Background: in a low mobile robot the fuse board must be within reach once the rear cover is off. The only free place is above a moving suspension arm.

Datum: z from the floor plate's top, y outward from the robot's middle.
- Board 96 x 76 mm, its centre at y = 267. It stands on four M3 spacers 8 mm high, 58 mm apart along the robot and 64 mm across, with its underside at z = 98.
- The arm fills y = 266 to 276 and rises to z = 81 below the board. Inboard of it, the caster seat welded to it covers the floor below the board, at z = 53 to 65, and swings with it.
- The cover's inside is at y = 318.
- Fuses are pushed and pulled by hand, with up to 50 N.
- It fixes to the floor plate, with all screws driven from above.
- 500 a year, dry.

The arm and its caster seat block the floor below the board, so the support can only stand outboard of it, in the 42 mm between arm and cover. I bend one strip of 3 mm S235, 72 mm wide, into a C. A 25 mm foot stops 7 mm short of the arm, an upright stands at y = 308, and an 80 mm shelf reaches back over the arm with 6 mm below it.

Being held on one side, it must be stiff enough for the fuses. With 50 N at the far spacers, 73 mm out, the bending stress is 40 MPa at most and the edge gives about 1 mm, most of it from the upright.

The shelf hides the two foot screws, so it has a 12 mm hole above each one for the screw and its key. The spacers screw into M3 threads in the sheet. It is zinc plated.

CAD program (FreeCAD, mm):

```python
"""Fuse shelf. z = 0 is the floor plate's top; x points outward from the upright's middle, which stands at the brief's y = 308, and y runs along the robot.
SHELF_Z and FUSE_AT count from the robot's origin, on the ground 25 mm below the floor plate's top; the shelf is on its -y side."""

import FreeCAD as App
import Part
from FreeCAD import Vector

FLOOR_Z = 20
FLOOR_T = 5
BED = FLOOR_Z + FLOOR_T
FUSE_AT = (274, -267)
FUSE_HOLES = [(x, y) for x in (-29, 29) for y in (-32, 32)]
SHELF_Y, SHELF_Z, SHELF_W, SHELF_T, SHELF_FEET = 308, 115, 72, 3, [(-16, -14), (-16, 14)]


def fold(foot, shelf, top, width, t, r):
    """A strip of sheet, bent at right angles."""
    outer = [(t / 2, 0), (t / 2, top)]
    inner = [(-t / 2, top - t), (-t / 2, t)]
    points = [(foot, 0), *outer, (shelf, top), (shelf, top - t), *inner, (foot, t), (foot, 0)]
    profile = Part.Face(Part.makePolygon([Vector(x, -width / 2, z) for x, z in points]))
    strip = profile.extrude(Vector(0, width, 0))
    for corners, radius in ((inner, r), (outer, r + t)):
        bends = [e for e in strip.Edges
                 if any(e.CenterOfMass.distanceToPoint(Vector(x, 0, z)) < 0.01 for x, z in corners)]
        strip = strip.makeFillet(radius, bends)
    return strip


def bores(d, centres, start=-1, end=200):
    return [Part.makeCylinder(d / 2, end - start, Vector(x, y, start)) for x, y in centres]


shelf = fold(-25, -80, SHELF_Z - BED, SHELF_W, SHELF_T, SHELF_T)
holes = bores(5.5, SHELF_FEET, end=10)
holes += bores(12, SHELF_FEET, start=50)  # lets the screws and their key through
holes += bores(3, [(-FUSE_AT[1] - y - SHELF_Y, x) for x, y in FUSE_HOLES], start=50)

result = shelf.cut(holes)
Part.show(result)
```
